This part joins a robot arm to the top of a steel pedestal. The datum is the robot's vertical axis.

- Pedestal: flat top 220 mm square, four M10 threads at ±97 mm in both directions.
- Robot foot: 210 mm across. Four M10 bolts come down through it at radius 90 mm, at 45°, 135°, 225° and 315°. They reach 17 mm below the foot and must not touch the pedestal.
- Two 6 mm dowels at radius 95 mm, at 0° and 180°, locate the foot. They stand 6 mm into it and are 16 mm long.
- Tipping moment up to 500 N m in any direction.
- Indoors, with dust and splashes. Installers handle it without gloves.
- 1,000 a year.

The foot's bolts settle the thickness. They reach 17 mm down and need thread all the way, so a 20 mm plate holds them and keeps their ends 3 mm off the pedestal. Over a diagonal, the worst bolt pulls 500 / (2 × 0.09) = 2.8 kN, which 17 mm of M10 thread in 6061-T6 carries easily. Aluminium also keeps the plate light to lift and needs only anodising.

The outline is the pedestal's own 220 mm square with 4 mm corners. A laser cuts the blank without tooling. The holes are then drilled, tapped and reamed in a jig, because dowels and threads need better walls than a laser leaves in thick plate.

Four 11 mm holes at ±97 mm take the pedestal's screws. They lie outside the foot, so the plate can be bolted down first. The outer edges have 0.5 mm chamfers on both faces for bare hands.

The model, in build123d:

```python
"""Mounting plate."""

from build123d import *

LEAD = 0.5  # chamfer on the outer edges, for bare hands
CLEAR = {2.5: 2.9, 3: 3.4, 4: 4.5, 5: 5.5, 6: 6.6, 8: 9, 10: 11}
PLATE_W, PLATE_T, PLATE_CORNER, PLATE_HOLES = 220, 20, 4, 194  # holes to the pedestal
BASE_BOLT_R = 90
BASE_PIN_R = 95
BASE_PIN_D = 6

with BuildPart() as part:
    with BuildSketch():
        RectangleRounded(PLATE_W, PLATE_W, PLATE_CORNER)
        with GridLocations(PLATE_HOLES, PLATE_HOLES, 2, 2):
            Circle(CLEAR[10] / 2, mode=Mode.SUBTRACT)
        with PolarLocations(BASE_BOLT_R, 4, 45):
            Circle(10 / 2, mode=Mode.SUBTRACT)
        with PolarLocations(BASE_PIN_R, 2):
            Circle(BASE_PIN_D / 2, mode=Mode.SUBTRACT)
    extrude(amount=PLATE_T)
    chamfer([edge for face in part.faces().filter_by(Plane.XY) for edge in face.outer_wire().edges()], LEAD)

result = part.part
```
